- Guides the rear bearing of a 72,000 rpm pump rotor. The outer ring must slide lengthwise under a spring, while the whole seat floats in rubber.
- Zero: the bearing's front face; plus runs toward the end cap.
- Bearing: 16 mm outside, 5 wide, steel 440C.
- The cap's bore is 18.1 mm, from −1.5 to a floor at 13.5. Two O-rings of 18 × 1.5 lie in its 20.6 mm grooves, at 1.1 and 3.9.
- Spring: 14.5 mm outside, 7.5 long when fitted, about 14 N, behind the outer ring.
- A shaft nut, 9.2 mm over its corners, and the shaft's end turn inside the spring, as far as 11.
- If the spring fails, the rotor may move 0.5 mm at most.
- Runs warm and dry. 1,500 a year.

The ring creeps along this bore for its whole life without oil, so the bore is steel, hardened to 50 HRC and ground. Stainless 420 grows like the bearing. In aluminium, 50 K of warming would add about 0.01 mm of play, as much as the whole fit. It is turned before hardening.

The bore is 16.01 mm and ends at 5.3. There a shoulder down to 14.8 mm stops the ring after 0.3 mm if the spring gives. The same 14.8 mm pocket guides the spring to its floor at 12.5, which sets the fitted length of 7.5 mm and lies 1.5 mm beyond the shaft's end.

The outside is 18 mm, with 0.05 mm a side to move in the cap. The 1 mm floor has a 10 mm hole and rests on the cap. A 0.5 mm chamfer leads the bush through the O-rings.

CAD program (build123d, mm):

```python
"""Bearing bush. The spring holds it on the cap's floor, and pushes the outer ring along its ground bore."""

from build123d import *

EDGE = 0.3
LEAD_IN = 0.5
BEARING_W = 5
SPRING_FITTED = 7.5
BUSH_D, BUSH_BORE, BUSH_MOUTH, BUSH_FLOOR_T, BUSH_HOLE = 18, 16.01, 1, 1, 10
SPRING_POCKET_D, END_FLOAT = 14.8, 0.3
SPRING_FLOOR = BEARING_W + SPRING_FITTED
BUSH_END = SPRING_FLOOR + BUSH_FLOOR_T
CUT = Mode.SUBTRACT


def boss(d, z0, z1, mode=Mode.ADD):
    """A cylinder on the z axis, between two heights."""
    with Locations((0, 0, (z0 + z1) / 2)):
        Cylinder(d / 2, abs(z1 - z0), mode=mode)


def bore(d, z0, z1):
    boss(d, z0, z1, CUT)


def rims(piece, *places):
    """The circular edges at these (diameter, z)."""
    return [e for e in piece.edges().filter_by(GeomType.CIRCLE) for d, z in places
            if abs(2 * e.radius - d) < 1e-3 and (e.arc_center - Vector(0, 0, z)).length < 1e-3]


with BuildPart() as bush:
    boss(BUSH_D, -BUSH_MOUTH, BUSH_END)
    bore(BUSH_BORE, -BUSH_MOUTH, BEARING_W + END_FLOAT)  # its shoulder stops the rotor if the spring gives
    bore(SPRING_POCKET_D, 0, SPRING_FLOOR)
    bore(BUSH_HOLE, 0, BUSH_END)
    chamfer(rims(bush, (BUSH_D, BUSH_END)), LEAD_IN)
    chamfer(rims(bush, (BUSH_BORE, -BUSH_MOUTH)), EDGE)

result = bush.part
```
